Two of these stand inside a cement mixer's drum and lift the concrete so that it falls back through itself. Heights are along the drum's axis from the joint between its halves; radii are from that axis.

- Each is held by two M8 screws through the drum's wall, in one plane with the axis: one 98 mm toward the base, where the wall is parallel to the axis at a radius of 315 mm; one 241 mm toward the mouth, where the wall leans in by 37.5 degrees at a radius of 240 mm.
- A rubber sealing washer, 32 mm across and 2.6 mm thick when squeezed, lies under each fixing. The nuts are tightened from inside with a socket.
- A jammed stone can put 750 N on one blade, at a radius of 240 mm.
- The mouth must stay open to 350 mm for shovels.
- Constant wear by gravel; 40,000 a year.

The blade has to bridge two wall faces that lean 37.5 degrees to each other, and stand up to gravel. I make it from one piece of 6 mm S355MC steel, pierced and blanked flat, then fold a foot at each end along its own line. Each foot is 40 mm wide, covers its washer, and has a 9 mm hole.

The blade's plane stands 26 mm to one side of the screws, which leaves room for a socket on the nuts and keeps the holes clear of the bends.

The web reaches in to a radius of about 180 mm near the mouth, so 360 mm stays free between the two blades. Its outer edge stands off the wall between the feet, so concrete can pass behind it. A long window in the middle lets part of the batch fall through while the rest is lifted, and saves weight. The corners of web and window are rounded.

The jammed stone sets the sheet. Each foot can turn about its one screw, so 750 N half way along the 339 mm between the screws bends the web with 750 x 339 / 4 = 64 Nm; beside the window only 60 mm of the sheet is left, which makes about 180 MPa. If the stone sits level with the foot nearer the base, and that foot takes it alone, the lever is 70 mm and the 40 mm wide foot sees about 220 MPa. S355MC yields at 355 MPa. In 4 mm mild steel, which yields at 235 MPa, the two stresses would be about 400 and 500 MPa, and the stone would bend the blade for good. The thicker sheet adds about 0.4 kg to each blade.

At the foot nearer the base, the drum's wall, the washer and the foot take 2 + 2.6 + 6 = 10.6 mm of the screw. An M8 x 20 would leave 9.4 mm, barely the height of a lock nut, so I ask the designer of the fixings for M8 x 25 at all of them.

The part in FreeCAD (millimetres):

```python
"""Blade. z runs along the drum's axis toward the base; z = 0 lies 52 mm from the joint between the drum's halves, on the base's side."""

import math

import FreeCAD as App
import Part
from FreeCAD import Vector

M8_HOLE = 9
MODULE = 5
PINION_TEETH = 12
DEDENDUM = 6.5
PINION_R = MODULE * PINION_TEETH / 2
RING_BASE = 11
BOWL_T = 2
CONE_T = 1.5
DRUM_R = 316
DRUM_WAIST_R = 317
DRUM_FLANGE_R = 350
BASE_H = 208
CROWN_R = 160
CORNER_H = 132
BASE_HOLE = 72.6
SHOULDER_H = -195
MOUTH_H = -333
MOUTH_D = 390
MOUTH_WIRE = 8
MOUTH_LIP = 7
MOUTH_HOLE = MOUTH_D + 2 * MOUTH_WIRE
GASKET_GAP = 2.5
RING_H = -PINION_R - DEDENDUM - RING_BASE
CONE_H = RING_H - BOWL_T - GASKET_GAP
BOWL_LINE = [(BASE_HOLE / 2, BASE_H - BOWL_T / 2), (CROWN_R, BASE_H - BOWL_T / 2), (DRUM_R, CORNER_H), (DRUM_WAIST_R, RING_H - BOWL_T / 2), (DRUM_FLANGE_R, RING_H - BOWL_T / 2)]
CONE_LINE = [(MOUTH_HOLE / 2, MOUTH_H), (MOUTH_HOLE / 2 + MOUTH_LIP, MOUTH_H), (DRUM_R, SHOULDER_H), (DRUM_WAIST_R, CONE_H - CONE_T / 2), (DRUM_FLANGE_R, CONE_H - CONE_T / 2)]
BLADE_SCREW_H = (46, -293)
BLADE_T = 6  # S355MC; 4 mm mild steel would yield under a jammed stone
BLADE_SET = 26
BLADE_FOOT = 40
BLADE_WEB = 32
PAD_GAP = 2.6
BLADE_OUTLINE = [(292, 72), (232, 80), (196, -110), (179, -280), (202, -309), (295, -187)]
BLADE_WINDOW = [(268, 30), (252, 30), (226, -112), (219, -220), (264, -168)]


def rounded(corners, r):
    """A plate in the blade's plane: a polygon with round corners."""
    points = [Vector(x, -BLADE_SET - BLADE_T / 2, z) for x, z in corners]
    plate = Part.Face(Part.makePolygon(points + points[:1])).extrude(Vector(0, BLADE_T, 0))
    edges = [e for e in plate.Edges if abs(e.tangentAt(e.FirstParameter).y) > 0.99]
    return plate.makeFillet(r, edges)


def wall_seat(a, b, h, t):
    """A place on the inside of the drum's wall between two corners of its line: z points outward, x round the drum."""
    a, b = Vector(a[0], 0, a[1]), Vector(b[0], 0, b[1])
    along = (b - a).normalize()
    outward = Vector(along.z, 0, -along.x)
    origin = a + (b - a) * ((h - a.z) / (b.z - a.z)) - outward * (t / 2)
    return App.Placement(origin, App.Rotation(Vector(0, 1, 0), along, outward, "ZXY"))


BLADE_SEATS = [wall_seat(BOWL_LINE[3], BOWL_LINE[2], BLADE_SCREW_H[0], BOWL_T), wall_seat(CONE_LINE[1], CONE_LINE[2], BLADE_SCREW_H[1], CONE_T)]

foot = -PAD_GAP - BLADE_T / 2
web_end = foot - BLADE_WEB
inner_r = BLADE_T
outer_r = 2 * BLADE_T

blade = rounded(BLADE_OUTLINE, 5).cut(rounded(BLADE_WINDOW, 6))

# Both bends share one centre
bend_x = -BLADE_SET - BLADE_T / 2 + outer_r
bend_z = foot + BLADE_T / 2 - outer_r
diagonal = math.sqrt(0.5)


def at(x, z):
    """A point of the bracket's profile, in the seat's frame."""
    return Vector(x, -BLADE_FOOT / 2, z)


profile = [
    Part.LineSegment(at(BLADE_FOOT / 2, foot + BLADE_T / 2), at(bend_x, foot + BLADE_T / 2)),
    Part.Arc(
        at(bend_x, foot + BLADE_T / 2),
        at(bend_x - outer_r * diagonal, bend_z + outer_r * diagonal),
        at(-BLADE_SET - BLADE_T / 2, bend_z),
    ),
    Part.LineSegment(at(-BLADE_SET - BLADE_T / 2, bend_z), at(-BLADE_SET - BLADE_T / 2, web_end)),
    Part.LineSegment(at(-BLADE_SET - BLADE_T / 2, web_end), at(-BLADE_SET + BLADE_T / 2, web_end)),
    Part.LineSegment(at(-BLADE_SET + BLADE_T / 2, web_end), at(-BLADE_SET + BLADE_T / 2, bend_z)),
    Part.Arc(
        at(-BLADE_SET + BLADE_T / 2, bend_z),
        at(bend_x - inner_r * diagonal, bend_z + inner_r * diagonal),
        at(bend_x, foot - BLADE_T / 2),
    ),
    Part.LineSegment(at(bend_x, foot - BLADE_T / 2), at(BLADE_FOOT / 2, foot - BLADE_T / 2)),
    Part.LineSegment(at(BLADE_FOOT / 2, foot - BLADE_T / 2), at(BLADE_FOOT / 2, foot + BLADE_T / 2)),
]
bracket = Part.Face(Part.Wire([c.toShape() for c in profile])).extrude(Vector(0, BLADE_FOOT, 0))
hole = Part.makeCylinder(M8_HOLE / 2, 20, Vector(0, 0, -10))

for seat in BLADE_SEATS:
    blade = blade.fuse(bracket.transformed(seat.toMatrix()))

for seat in BLADE_SEATS:
    blade = blade.cut(hole.transformed(seat.toMatrix()))

result = blade.removeSplitter()
Part.show(result)
```
